- Carries the turning head of a toy robot built from bricks.
- Datum: centre of the underside, z up.
- Four studs below, at ±4 mm in both directions, 4.8 mm across and 1.7 mm high.
- The head stands on the plane z = 3.2 mm and turns about the central axis. It has a round bore, 4.74 mm across for the first 2.1 mm, where its skirt is springy. From there the bore narrows to 4.60 mm at its end, 6.5 mm up; it is rigid above 3.2 mm.
- A helmet reaches down to the same plane and sweeps a radius of 6.7 mm.
- The head must turn all round by hand, stay where it is put, not tip off under its helmet, and lift off with a light pull.
- Fits held to ±0.01 mm. Play indoors, from four years.
- 100,000 a year.

The helmet sweeps over the places where four studs would stand, so the top is bare except for one central post.

The post does two jobs at two heights. Its foot is 4.8 mm across, 0.06 mm more than the springy skirt, and this gives the friction. Above it the post drops to 4.68 mm and tapers, so it guides the rigid bore without gripping. It is 5.8 mm high, which leaves 0.7 mm to the end of the bore. A normal 1.7 mm stud would give friction but hardly any hold against tipping.

The piece is moulded in ABS, 15.8 mm square, with a tube underneath that grips the four studs. A solid post would sink and cool slowly, so a 2.4 mm core runs up inside and leaves about 1.2 mm of wall. The gate sits in a pit on the post's tip, where the bore leaves room.

CAD program (CadQuery, mm):

```python
"""Neck plate."""

import math
import cadquery as cq

PITCH = 8.0
PLATE = 3.2
PLAY = 0.1  # off each outer side
STUD = 4.8
GRIP = 0.03  # by which a socket is smaller than its stud: a 1 x 2 plate parts at 16 N, a 2 x 4 at about 35 N
SOCKET = STUD - GRIP  # the circle that the walls leave for a stud
STUD_HIGH = 1.7
STUD_LEAD = 0.3
WALL = (PITCH - SOCKET) / 2 - PLAY
ROOF = 1.1
ROOM = PLATE - ROOF
TUBE_BORE = STUD - GRIP / 3  # a tube is stiffer than a wall, and so grips by less, inside and out
TUBE = PITCH * math.sqrt(2) - STUD + GRIP / 2  # across the four flats that the studs touch
TUBE_ROUND = 6.7
EDGE = 0.15
DRAFT = 0.6  # degrees, on walls higher than a plate and in the post's core
LEAN = math.tan(math.radians(DRAFT))
PIT, PIT_DEEP = 2.2, 0.3
NECK_PINCH = 0.06  # by which the post is larger than the head's springs: a pull of 4 N lifts the head off
POST_HIGH, POST_PLAY, POST_CORE = 5.8, 0.06, 2.4


def span(studs):
    """Outside length of a piece that covers so many studs."""
    return studs * PITCH - 2 * PLAY


def pit(at):
    """Room for the scar of a pin gate, at that point of a face."""
    return cq.Workplane("XY", origin=at).circle(PIT / 2).extrude(PIT_DEEP, both=True)


def room():
    """The hollow underside, less its tube."""
    flats = cq.Workplane("XY").rect(TUBE, TUBE).extrude(ROOM).rotate((0, 0, 0), (0, 0, 1), 45)
    bore = cq.Workplane("XY").circle(TUBE_BORE / 2).extrude(ROOM)
    tube = cq.Workplane("XY").circle(TUBE_ROUND / 2).extrude(ROOM).intersect(flats).cut(bore)
    inside = span(2) - 2 * WALL
    return cq.Workplane("XY").rect(inside, inside).extrude(ROOM).cut(tube)


def block():
    """A plain plate: origin in the middle of its underside."""
    return (
        cq.Workplane("XY")
        .rect(span(2), span(2))
        .extrude(PLATE)
        .edges()
        .chamfer(EDGE)
        .cut(room())
    )


def make_neck_plate():
    """The head's springs grip the foot of its post, and the pilot above keeps the head from being tipped off."""
    pilot, top = (STUD - NECK_PINCH - POST_PLAY) / 2, PLATE + POST_HIGH
    tip = pilot - (POST_HIGH - ROOM) * LEAN
    post = (
        cq.Workplane("XZ", origin=(0, 0, PLATE))
        .polyline([
            (0, 0), (STUD / 2, 0), (STUD / 2, STUD_HIGH - STUD_LEAD), (pilot, STUD_HIGH), (pilot, ROOM),
            (tip, POST_HIGH - STUD_LEAD), (tip - STUD_LEAD, POST_HIGH), (0, POST_HIGH),
        ])
        .close()
        .revolve(360, (0, 0), (0, 1))
    )
    core = (
        cq.Workplane("XY", origin=(0, 0, ROOM))
        .circle(POST_CORE / 2)
        .extrude(top - WALL - ROOM, taper=DRAFT)
    )
    return block().union(post).cut(core).cut(pit((0, 0, top)))


result = make_neck_plate()
```
